This shaft carries a robot's tool-roll drive from a motor behind the elbow to the wrist. It runs inside another, hollow shaft. Distances are forward from the front face of the motor's coupling.

- Coupling: bore 11 mm, reaching 17.5 mm back from its face, with a way for a 4 × 4 × 14 key. An M6 set screw opposite the key, 8 mm back from the face, holds it on the shaft.
- Lip seal for a 12 mm shaft at 3.3 to 6.3 mm.
- Hollow shaft of 15 mm bore, with 12 mm bushes, each 20 long, beginning at 239, 489 and 739 mm.
- Wrist socket: internal involute spline, module 0.5, 21 teeth, 20° pressure angle. Its mouth is at 866.8 mm and it is 20 mm deep. The distance may grow by 0.3 mm with heat, and no thrust may reach the wrist.
- The shaft is pushed in from the coupling end, through seal and bushes.
- 2.3 N·m rated, 5 N·m peak, about 3,800 rpm.
- 300 a year.

Assembly sets the outline: everything ahead of the coupling must pass a 12 mm bush. So the shaft is 12 mm for most of its 899 mm, and the spline at the far end is 11.5 over its tips.

The spline is 18 mm long and ends 4 mm short of the socket's floor. It slides there, so heat growth puts no thrust on the wrist. Behind it a neck of 9 mm, just under the tooth roots, lets the hob run out. This is the weakest section, and the 5 N·m peak gives 35 MPa in shear.

Behind this neck the 12 mm length begins with a smooth 20° lead-in, 4.1 mm long, from the neck's 9 mm up to 12 mm; a sharp shoulder would cut the seal's lip on the way in. At assembly a rolled foil in the seal keeps the spline's teeth off the lip, and is drawn out when the neck has reached it.

At the other end an 11 mm k6 seat, drawn as 11.02 and 16.2 long, centres the coupling against a shoulder, and a 4 mm keyseat drives it.

I use 42CrMo4, with both ends turned through the lathe's spindle. It can be induction-hardened under the lip seal and ground there, where soft steel would wear a groove.

The model, in CadQuery:

```python
"""Inner shaft, along z toward the wrist. The coupling's front face, from which the brief measures, is at z = -68.8."""

import math
import cadquery as cq

FOREARM = 976
TIGHT = 0.02  # drawn oversize, for a k6 seat in the coupling's H7 bore: it only centres the coupling, which a key drives and a set screw holds
SPLINE, SPLINE_LENGTH = (0.5, 21), 18
BACKLASH = {0.5: 0.025, 1.5: 0.03, 2: 0.04, 2.5: 0.05}
INNER_SHAFT_X, INNER_SHAFT_D = (-85, FOREARM - 162), 12


def around(count, first=0):
    return [first + k * 360 / count for k in range(count)]


PRESSURE = math.radians(20)


def half_gap(module, r, at):
    """Half the angle of the gap between involute teeth of pitch radius r, at another radius."""
    involute = lambda angle: math.tan(angle) - angle
    return (math.pi * module / 2 + BACKLASH[module]) / (2 * r) - involute(PRESSURE) + involute(math.acos(min(r * math.cos(PRESSURE) / at, 1)))


def cut_teeth(shaft, gear, a, b):
    """Involute teeth, with a gap on +x."""
    module, teeth = gear
    r = module * teeth / 2
    base, root, tip = r * math.cos(PRESSURE), r - 1.25 * module, r + module
    half = lambda at: half_gap(module, r, at)
    point = lambda at, angle: (at * math.cos(angle), at * math.sin(angle))
    foot = max(root + 0.36 * module, base)
    corner = point(root, half(foot) - 0.33 * module / root)
    middle = point(root + 0.11 * module, half(foot) - 0.11 * module / root)
    flank = [point(at, half(at)) for at in (foot, (foot + r) / 2, r, (r + tip) / 2, tip + 0.15 * module)]
    opposite = [(x, -y) for x, y in reversed(flank)]
    gap = (
        cq.Workplane("XY", origin=(0, 0, a))
        .moveTo(corner[0], -corner[1])
        .lineTo(*corner)
        .threePointArc(middle, flank[0])
        .spline(flank[1:], includeCurrent=True)
        .lineTo(tip + module, 0)
        .lineTo(*opposite[0])
        .spline(opposite[1:], includeCurrent=True)
        .threePointArc((middle[0], -middle[1]), (corner[0], -corner[1]))
        .close()
        .extrude(b - a)
        .val()
    )
    gaps = [gap.rotate(cq.Vector(0, 0, 0), cq.Vector(0, 0, 1), angle) for angle in around(teeth)]
    return shaft.cut(cq.Workplane(obj=cq.Compound.makeCompound(gaps)))


def tip_d(gear):
    return gear[0] * (gear[1] + 2)


COUPLING_END = -68.8
SPLINE_X, SPLINE_RELIEF = INNER_SHAFT_X[1] - SPLINE_LENGTH, 10
INNER_END_D = 11 + TIGHT
EDGE = 0.5
NECK_R, NECK_START = 4.5, SPLINE_X - SPLINE_RELIEF
LEAD_IN = math.radians(20)  # a smooth cone from the neck up to the 12 mm length: it opens the seal's lip as the shaft is pushed in
INNER_PROFILE = [
    (0, INNER_SHAFT_X[0]),
    (INNER_END_D / 2 - EDGE, INNER_SHAFT_X[0]),
    (INNER_END_D / 2, INNER_SHAFT_X[0] + EDGE),
    (INNER_END_D / 2, COUPLING_END),
    (INNER_SHAFT_D / 2, COUPLING_END),
    (INNER_SHAFT_D / 2, NECK_START - (INNER_SHAFT_D / 2 - NECK_R) / math.tan(LEAD_IN)),
    (NECK_R, NECK_START),
    (NECK_R, SPLINE_X),
    (tip_d(SPLINE) / 2, SPLINE_X),
    (tip_d(SPLINE) / 2, INNER_SHAFT_X[1] - EDGE),
    (tip_d(SPLINE) / 2 - EDGE, INNER_SHAFT_X[1]),
    (0, INNER_SHAFT_X[1]),
]
INNER_KEYS = [(4, -84, -70, 3)]


def keyseats(shaft, keys):
    for w, z0, z1, floor in keys:
        key = cq.Workplane("YZ", origin=(floor, 0, (z0 + z1) / 2)).slot2D(z1 - z0, w, 90).extrude(24 - floor)
        shaft = shaft.cut(key)
    return shaft


def make_inner_shaft():
    shaft = cq.Workplane("XZ").polyline(INNER_PROFILE).close().revolve(360, (0, 0, 0), (0, 1, 0))
    shaft = cut_teeth(shaft, SPLINE, SPLINE_X, INNER_SHAFT_X[1])
    return keyseats(shaft, INNER_KEYS)


result = make_inner_shaft()
```
